- Keeps spilt liquid in a battery well from reaching the dry electrics room of a spraying drone.
- It lies on the well's upper flange, under the body's top plate. The gap between them is 1 mm once the plate is screwed down.
- Datum: the body's centre. The well's wall, measured outside, is 295 mm along x and 98 mm along y, centred at y = 143 mm.
- Its two far corners are cut by lines 220.5 mm from the datum, whose normals stand at 60° and 120° to x. Corner radii are 6.5 mm.
- The flange reaches 3.5 mm beyond the wall; the plate's opening clears the wall by 0.3 mm.
- The plates are thin, so the seal must press softly. Water, crop chemicals, 0 to 40 °C.
- 400 a year.

A thin plate bows if its seal is stiff, so this is soft closed-cell foam rather than solid rubber. It is 1.5 mm thick and closes to 1 mm, a squeeze of one third, which leaves room for a plate that isn't quite flat.

The ring is 3.2 mm wide. Its inner edge stands 0.3 mm off the well's wall, level with the edge of the plate's opening, so it drops over the wall without catching and all of it is pressed. Its outer edge ends with the flange.

It is cut in one closed loop, so there is no joint to leak at a corner. A laser follows the clipped outline from flat sheet, and 400 a year need no cutting die.

CAD program (CadQuery, mm):

```python
"""Well seal."""

import math

import cadquery as cq

SEAL_T = 1.5
LINING_WALL, LINING_FLANGE, LINING_FIT = 1.5, 3.5, 0.3
WELL, WELL_SIDE, WELL_CORNER = (292, 95), 219, 5  # fingers reach both ends of a pack; WELL_SIDE: from the body's centre to the lines that cut the two far corners, inside the wall
PACK_Y = 143


def well_plan(grow, height):
    """The room in the rear well, from above."""
    radius = (WELL_SIDE + grow) / math.cos(math.radians(30))
    corners = [
        (radius * math.cos(math.radians(a)), radius * math.sin(math.radians(a)))
        for a in range(30, 390, 60)
    ]
    sides = cq.Workplane("XY").polyline(corners).close().extrude(height)
    return (
        cq.Workplane("XY")
        .center(0, PACK_Y)
        .rect(WELL[0] + 2 * grow, WELL[1] + 2 * grow)
        .extrude(height)
        .intersect(sides)
        .edges("|Z")
        .fillet(WELL_CORNER + grow)
    )


inner = LINING_WALL + LINING_FIT
outer = LINING_WALL + LINING_FLANGE
height = SEAL_T

result = well_plan(outer, height).cut(well_plan(inner, height))
```
